We need the magnetic yoke between a torque motor's shaft and its magnets. It is 69 or 437 mm long.

The shaft's seat is 200.08 in diameter. A key 18 wide stands up from it to radius 104; it has round ends and stops 3 mm short of each end of the yoke. Outside sit the magnets, in 3 or 19 rows one behind another along the shaft. Each row has 28 magnets, evenly spaced round the yoke, one of them in line with the key. Each magnet is a block 24 wide and 23 long with a flat back, and the backs lie at radius 124.

Every 23 mm of length carries up to 195 Nm at peak, and the rotor must survive 1000 rpm. It must not work loose when warm. The magnets' field stands nearly still in the yoke, but the stator's slots add a small ripple that drives currents along the shaft. Yearly need: enough for 300 long and 600 short rotors.

Because the field hardly changes in the yoke, it need not be laminated from thin sheet. I make solid rings 23 thick, one for each row of magnets, so the same piece builds both rotors. S355 plate carries flux well and is cheap to laser-cut. The blanks are cut with an allowance, and both faces, the flats and the keyway are then machined: a laser-cut edge this thick can stray by some tenths of a millimetre, and the key has only 0.1 a side.

The outside is a 28-sided polygon with its flats at radius 124. Each flat is 27.9 wide, so a 24 mm magnet lies fully on it. One flat is centred on the keyway.

The bore is ground to 200.00, which gives 0.04 a side of shrink on the shaft. The keyway is 18.2 wide and reaches radius 104.4, clear of the key's top. If the key took all the torque, 195 Nm at radius 100 would press 1.95 kN on 23 x 4 mm, or 21 MPa. In the first and last rings the key's straight side is only 23 - 3 - 9 = 11 mm long, which makes 44 MPa; S355 bears that easily.

A phosphate coat insulates ring from ring and interrupts the currents along the shaft.

The model, in CadQuery:

```python
"""Rotor packet. One solid ring of the yoke, with a flat for each pole. The magnets' field stands still in it; eddy currents take about 0.2% of the output."""

import math

import cadquery as cq

ROW = 23  # the core grows by one row of magnets for each 100 N m
POLES = 28
SEAT_R = 100
YOKE_R = 124
KEY_W = 18
KEY_H = 11
KEY_DEEP = 7


def rotor_sheet(bore_r):
    return (
        cq.Sketch()
        .regularPolygon(YOKE_R / math.cos(math.pi / POLES), POLES, 180 / POLES)
        .circle(bore_r, mode="s")
        .push([(SEAT_R, 0)])
        .rect(2 * (KEY_H - KEY_DEEP + 0.4), KEY_W + 0.2, mode="s")
        .reset()
    )


result = cq.Workplane("XY").placeSketch(rotor_sheet(SEAT_R)).extrude(ROW)
```
